Two 6804 ball bearings (20 × 32 × 7 mm) carry a mower's wheel axle, and this piece keeps their inner rings apart. Measured along the 20 mm axle from the inboard bearing's outboard face, the other bearing begins at 21 mm. The inner rings are about 23.8 mm across, and the fixed housing between the bearings has a 29 mm bore. The piece turns with the axle at 73 rpm, sealed from dirt, and passes on a side push of up to 250 N from the wheel. We need 1,600 a year.

The length is the function: 21 mm, faced square at both ends, so that the two inner rings stack without tilting.

It is turned from 6061-T6 bar. The bore is 20.1 mm, so it slides over the axle without locating on it. The outside is 23.5 mm, just inside the edge of the inner rings. It therefore touches neither seals nor outer rings, and stays 2.75 mm clear of the fixed bore.

Chamfers of 0.3 mm ease it onto the axle and leave end faces between 20.7 and 22.9 mm, about 75 mm². The 250 N push gives 3.3 MPa there, so aluminium is ample and steel would only add weight.

The part in CadQuery (millimetres):

```python
"""Axle spacer. z runs outboard along the axle, and the inboard bearing's outboard face lies at z = 9."""

import cadquery as cq

WHEEL_BEARINGS = (2, 30)
AXLE_SPACER_OUTSIDE, AXLE_SPACER_INSIDE = 23.5, 20.1


def make_axle_spacer(lead=0.3):
    start = WHEEL_BEARINGS[0] + 7
    return (
        cq.Workplane("XY", origin=(0, 0, start))
        .circle(AXLE_SPACER_OUTSIDE / 2)
        .circle(AXLE_SPACER_INSIDE / 2)
        .extrude(WHEEL_BEARINGS[1] - start)
        .edges("%CIRCLE")
        .chamfer(lead)
    )


result = make_axle_spacer()
```
